Grinding dust must be kept out of the 3 mm gap between a flat fixed deck and a slide that moves 20 mm over it. The slide's underside has guide channels and a drive lug within an area of 118 by 100 mm, and round that area a flat land only 5 mm wide before the slide's edge or other pockets begin; air from two valves inside has to escape through the same gap. The slide must follow a finely controlled force, so drag has to be very low, and 300 pieces a year are needed.

A rubber lip would seal better, but its drag would disturb the force, and it would trap the valves' air. Felt brushes the deck lightly, holds back grit and lets air through; the outflow also helps to carry dust away.

The piece is one closed frame, so there are no joints for dust to find. It is 3 mm thick, like the gap, so it touches the deck without being squeezed. Its opening is 120 by 101 mm, which clears the channels by 1 mm at the ends and 0.5 mm at the sides. The strip is 4 mm wide and stays on the 5 mm land, where it is glued to the slide.

Felt alone would leak at one place. At the outer end of the stroke the front strip crosses three sunk M3 screws in the deck, whose heads lie 0.5 mm under its face. Between 18 and 20 mm of travel their 6 mm recesses reach past both edges of the strip, and grit would pass under it. So the recesses are filled flush with the liquid gasket that also beds the deck, and that cures soft. This is done once the screws are tight, with the slide drawn in and before the spindle is fitted: the gasket goes in through the slide's key holes over the screws, is levelled with a thin blade from the slide's front edge, and cures before the slide is moved. It has to be picked out when the deck comes off for service, and renewed afterwards.

Rounded corners keep the strip's width even all the way round. Laser cutting gives a clean edge in felt without a die. Felt wears and loads with dust, so it has to be checked and replaced in service.

The model, in OpenSCAD:

```openscad
// Slide wiper.

$fn = 96;
eps = 0.01;

STROKE = 20;
RAIL_X = 30;
RAIL_LONG = 90;
RAIL_YS = [-33, 33];
WIPER_THICK = 3;
WIPER_WIDE = 4;  // narrower than the deck's 6 mm screw recesses, so the three that the front strip crosses are filled flush
CHANNEL_XS = [RAIL_X - RAIL_LONG / 2 - STROKE - 4, RAIL_X + RAIL_LONG / 2 + 4];  // 4 clear of the guide rails at both ends of the stroke, where the slide's soft stops can give 3 mm
CHANNEL_HALF = 17;

module oblong(x0, x1, y0, y1, r) {
    hull()
        for (x = [x0 + r, x1 - r], y = [y0 + r, y1 - r])
            translate([x, y]) circle(r);
}

module wiper_room(wider = 0) {
    oblong(CHANNEL_XS[0] - 1 - wider, CHANNEL_XS[1] + 1 + wider,
           RAIL_YS[0] - CHANNEL_HALF - 0.5 - wider, RAIL_YS[1] + CHANNEL_HALF + 0.5 + wider,
           5 + wider);
}

module slide_wiper() {
    difference() {
        linear_extrude(WIPER_THICK) wiper_room(WIPER_WIDE);
        translate([0, 0, -eps]) linear_extrude(WIPER_THICK + 2 * eps) wiper_room();
    }
}

slide_wiper();
```
